This bracket holds the gearmotor that drives a feed belt, and the end of the motor's cable hose. Take the motor shaft's axis as x = z = 0, with y = 0 at the hopper's middle.

Two 20 mm slotted bars run along x with their tops at z = -37, centred on y = -114 and -205. They take M5 slot nuts. The hopper's wall is at y = -104, and a mast fills the space up to x = -25 at the end of the bar at y = -205. The motor is 37 mm across and 67 mm long with its encoder. Its shaft is 7 mm off centre and points to the hopper, with a 12 mm boss. Four M3 holes lie on a 31 mm circle round the motor's centre, each 60 degrees off the line through centre and shaft. Its pulley fills y = -135 to -119. The timing belt runs toward -x, pulls up to 136 N, and is tensioned by shifting the motor. The 22 mm hose arrives along x at y = -172, z = -14. It stands in rain and sun; ten a year.

Ten a year with a motor face, a foot and a hose eye in one piece points to printing, here in PETG on its foot. The foot is 5 mm thick and spans both bars. Three M5 screws hold it, and because the slots run along x, loosening them lets the whole bracket slide to tension the belt.

The motor plate is 5 mm thick and 46 mm wide, with its face at y = -142, so the pulley turns 2 mm in front of it. The belt pulls in the plate's own plane, where it is stiff: 136 N x 37 mm is 5 N m at the foot. Two 3 mm cheeks run 40 mm back beside the motor and brace the plate against tipping.

The hose passes through a 32 mm eye, 8 mm thick. A small screw from above catches in one of its grooves, so a tug does not reach the motor's plug.

CAD program (OpenSCAD, mm):

```openscad
// Doser bracket. From the motor's shaft on the hopper's middle plane: a foot on the two slotted bars, a face for the motor, an eye for the hose.

$fn = 96;
eps = 0.01;

BAR = 20;
HALF = BAR / 2;
// clearance holes
CLEAR_3 = 3.4;
CLEAR_5 = 5.5;
SADDLE_Y = 205;
HOPPER_W = 208;
BEARER_Y = HOPPER_W / 2 + HALF;
ROLLER_Z = 57;
DOSER_FACE = -142;
DOSER_OFF = 7;
DOSER_RING = 31;
DOSER_T = 5;
DOSER_BOLTS = [[-5, -SADDLE_Y], [23, -SADDLE_Y], [19, -BEARER_Y]];
HOSE_D = 22;
HOSE_RING = [-40, -172, -14];
HOSE_EYE = 32;

// Rotations that turn z to each axis
X = [0, 90, 0];
Y = [-90, 0, 0];
Z = [0, 0, 0];

floor_z = BAR - ROLLER_Z;
xs = [DOSER_OFF - 23, DOSER_OFF + 23];
ring_x = HOSE_RING[0];
ring_y = HOSE_RING[1];
ring_z = HOSE_RING[2];
ys = [ring_y - HOSE_EYE / 2, ring_y + HOSE_EYE / 2];

// A box between limits; r rounds its upright edges.
module block(xs, ys, zs, r = 0) {
    translate([xs[0], ys[0], zs[0]])
        linear_extrude(zs[1] - zs[0])
            offset(r) offset(delta = -r)
                square([xs[1] - xs[0], ys[1] - ys[0]]);
}

module boss(at, way, d, length) {
    translate(at) rotate(way) cylinder(d = d, h = length);
}

// A hole from at along way; lead chamfers its mouth.
module bore(at, way, d, depth, lead = 0) {
    translate(at) rotate(way) {
        translate([0, 0, -eps]) cylinder(d = d, h = depth + 2 * eps);
        if (lead > 0)
            translate([0, 0, -eps])
                cylinder(r1 = d / 2 + lead + eps, r2 = d / 2, h = lead + eps);
    }
}

// The motor's face, with its upper corners rounded.
module face_plate(top = 22, r = 18) {
    translate([0, DOSER_FACE + DOSER_T, 0])
        rotate([90, 0, 0])
            linear_extrude(DOSER_T)
                hull() {
                    translate([xs[0], floor_z]) square([xs[1] - xs[0], 1]);
                    for (x = [xs[0] + r, xs[1] - r])
                        translate([x, top - r]) circle(r);
                }
}

module gusset(x) {
    translate([x, 0, 0])
        rotate([90, 0, 90])
            linear_extrude(3)
                polygon([
                    [DOSER_FACE, floor_z],
                    [DOSER_FACE, floor_z + 26],
                    [DOSER_FACE - 40, floor_z + DOSER_T],
                    [DOSER_FACE - 40, floor_z]
                ]);
}

difference() {
    union() {
        block(xs, [-SADDLE_Y - 12, -HOPPER_W / 2 - 1], [floor_z, floor_z + DOSER_T], r = 3);
        face_plate();
        for (x = [xs[0], xs[1] - 3])
            gusset(x);
        block([ring_x, xs[0]], ys, [floor_z, floor_z + DOSER_T]);
        block([ring_x, ring_x + 8], ys, [floor_z, ring_z]);
        boss(HOSE_RING, X, HOSE_EYE, 8);
        block([ring_x, ring_x + 8], [ring_y - 4, ring_y + 4], [ring_z, ring_z + HOSE_EYE / 2]);
    }
    bore([ring_x + 4, ring_y, ring_z], Z, 1.7, HOSE_EYE / 2);  // this screw's tip catches in a groove of the hose
    bore(HOSE_RING, X, HOSE_D + 0.3, 8, 0.6);
    bore([0, DOSER_FACE, 0], Y, 12.4, DOSER_T, 0.4);
    for (a = [30, 150, 210, 330])
        bore([DOSER_OFF - DOSER_RING / 2 * sin(a), DOSER_FACE, DOSER_RING / 2 * cos(a)], Y, CLEAR_3, DOSER_T);
    for (p = DOSER_BOLTS)
        bore([p[0], p[1], floor_z], Z, CLEAR_5, DOSER_T);
}
```
